- Connects a motor shaft to interchangeable centrifuge rotors at up to 12,000 rpm.
- Datum: the shaft's shoulder, z up.
- Shaft: 8 mm below the shoulder, 6 mm above it for 18.5 mm. A flat lies 2.5 mm from the axis, from z 1 to z 6.
- Rotor: conical bore, 21 mm at its mouth, 20 degrees a side; mouth at z 7, top face at z 16.
- Hand nut: M12 x 1.75, bears on the rotor's top; its thread runs from z 18 to z 29. It clamps with 70 to 170 N.
- Torque: 35 N mm.
- The rotor must run true without play and come off by hand. The hub itself must come off for service.
- Detergent and ethanol. Yearly need: 4,000.

Running true matters most here, so bore, cone and thread are turned in one chucking. Aluminium keeps the spinning mass low and can be anodised against detergent.

A 7 mm collar stands on the shaft's shoulder and fixes the height. An M4 set screw enters it 3.5 mm up, at the middle of the shaft's flat, and lies wholly inside the 21 mm diameter. Loosen it and the hub lifts off.

The cone is 8 mm high. It ends 1 mm below the rotor's top, so the nut always presses on the rotor. At the lowest clamp and a friction of 0.1 the cone alone carries 70 / (sin 20° + 0.1 cos 20°) x 0.1 x 9 mm, about 145 N mm, four times the torque.

Between cone and thread I turn a relief of 9.4 mm, 3 mm long, as run-out for the thread. Round the 6 mm bore that leaves a 1.7 mm wall, which sees only 4 MPa from 170 N.

The model, in build123d:

```python
"""Hub. Its origin is the foot of the cone, 7 mm above the brief's datum. It stands on the shaft's shoulder; the set screw weighs what its hole and the flat take away."""

import math
from build123d import *

DRAFT = 1
SHAFT_D = 6
HUB_D = 21
COLLAR_H = 7
HUB_H = 21
CONE_H = 8
CONE_ANGLE = 20
STUD_D = 12
STUD_Z = 11
STUD_RELIEF = 9.4
SET_SCREW = (4, 5)
UP = (Align.CENTER, Align.CENTER, Align.MIN)
ALONG_X = (0, 90, 0)


def lean(height, angle=DRAFT):
    return height * math.tan(math.radians(angle))


def turned(*points):
    """A profile of (radius, height) revolved about z."""
    with BuildPart() as body:
        with BuildSketch(Plane.XZ):
            Polygon(*points, align=None)
        revolve(axis=Axis.Z)
    return body.part


def hub_profile():
    """Radius and height from the collar's underside to the stud's end."""
    r, stud, relief = HUB_D / 2, STUD_D / 2, STUD_RELIEF / 2
    return [(r, -COLLAR_H), (r, 0), (r - lean(CONE_H, CONE_ANGLE), CONE_H), (relief, CONE_H), (relief, STUD_Z), (stud, STUD_Z), (stud, HUB_H - stud + relief), (relief, HUB_H)]


with BuildPart() as hub:
    add(turned((0, -COLLAR_H), *hub_profile(), (0, HUB_H)))
    Hole(SHAFT_D / 2)
    with Locations(Location((0, 0, -COLLAR_H / 2), ALONG_X)):
        Cylinder(SET_SCREW[0] / 2, HUB_D, align=UP, mode=Mode.SUBTRACT)

result = hub.part
```
